Fifty of these sheets, stacked 25 mm long, form the magnetic core of a three-phase servo motor, so 75,000 a year are needed. Measured from the shaft axis, a six-pole magnet rotor of 34 mm diameter turns inside at up to 5,000 rpm with an estimated 0.8 T in the gap, and outside lies an aluminium housing with a 66 mm bore that is heated to 130 °C for assembly and must still grip when the motor is hot. The core carries 18 coil sides, each of 79 wires of 0.45 mm with film insulation, and a 3 mm pin that reaches 1.2 mm inside the housing bore sets its angle; the sheets are joined by weld seams that mustn't touch the bore.

Flux alternates at 250 Hz at top speed, so the sheet is 0.5 mm insulated electrical steel, M400-50A. At 75,000 a year a progressive die pays.

A 35 mm bore leaves a 0.5 mm air gap. The 18 teeth are parallel-sided and 3.2 mm wide. Each gathers the flux of a 6.1 mm pitch, so it carries about 0.8 x 6.1 / 3.2 = 1.5 T. Behind the slots 4.6 mm of iron remains. A slot has about 45 mm² for 12.6 mm² of copper, which leaves room for film and for drawing the coils in through the 1.8 mm mouth.

The outside is 66.09 mm, a 0.09 mm shrink fit. Three round notches sink the weld seams below the surface. A fourth notch, 3.1 mm wide and 1.5 mm deep, takes the pin. All four lie behind teeth, where they cost the flux path least.

CAD program (build123d, mm):

```python
"""Stator lamination."""

import math
from build123d import *

DOWEL_PLAY = 0.05
STATOR_BORE = 66
STATOR_PIN_D = 3
SHEET_T = 0.5
CORE_D, CORE_BORE = STATOR_BORE + 0.09, 35  # a shrink fit that stays tight in the hot housing
WELD_NOTCHES, WELD_NOTCH_D, WELD_NOTCH_ANGLE = 3, 2, 60
CORE_NOTCH_W, CORE_NOTCH_DEPTH = STATOR_PIN_D + 2 * DOWEL_PLAY, 1.5
SLOTS, TOOTH, SLOT_MOUTH, SLOT_FROM, SLOT_CENTRE = 18, 3.2, 1.8, 18.5, 25.6
SLOT_LEAN = 180 / SLOTS
SLOT_R = SLOT_CENTRE * math.sin(math.radians(SLOT_LEAN)) - TOOTH / 2


def polar(radius, angle):
    return radius * math.cos(math.radians(angle)), radius * math.sin(math.radians(angle))


def annulus(outside, bore, z=0):
    with BuildSketch(Plane.XY.offset(z)) as sketch:
        Circle(outside / 2)
        Circle(bore / 2, mode=Mode.SUBTRACT)
    return sketch.sketch


def slot_side(x, inset=0):
    """Half the width of a slot at x along its middle, less an inset."""
    lean = math.radians(SLOT_LEAN)
    return x * math.tan(lean) - (TOOTH / 2 + inset) / math.cos(lean)


def slot_shape(start, inset=0, z=0):
    """A slot along +x, between parallel-sided teeth, from start to its round bottom."""
    x, y = polar(SLOT_R - inset, 90 + SLOT_LEAN)
    near, far = (start, slot_side(start, inset)), (SLOT_CENTRE + x, y)
    with BuildSketch(Plane.XY.offset(z)) as sketch:
        with BuildLine():
            Polyline(far, near, (near[0], -near[1]), (far[0], -far[1]))
            ThreePointArc((far[0], -far[1]), (SLOT_CENTRE + SLOT_R - inset, 0), far)
        make_face()
    return sketch.sketch


with BuildPart() as sheet:
    with BuildSketch():
        add(annulus(CORE_D, CORE_BORE))
        with PolarLocations(0, SLOTS, SLOT_LEAN):
            add(slot_shape(SLOT_FROM), mode=Mode.SUBTRACT)
        with PolarLocations(CORE_BORE / 2, SLOTS, SLOT_LEAN):
            Rectangle(2 * SLOT_FROM - CORE_BORE + 1, SLOT_MOUTH, mode=Mode.SUBTRACT)
        with PolarLocations(CORE_D / 2, WELD_NOTCHES, WELD_NOTCH_ANGLE):  # they sink the seams below the seat
            Circle(WELD_NOTCH_D / 2, mode=Mode.SUBTRACT)
        with Locations((CORE_D / 2, 0)):  # it clocks the sheets to each other, and the core to the housing's pin
            RectangleRounded(2 * CORE_NOTCH_DEPTH, CORE_NOTCH_W, SHEET_T / 2, mode=Mode.SUBTRACT)
    extrude(amount=SHEET_T)

result = sheet.part
```
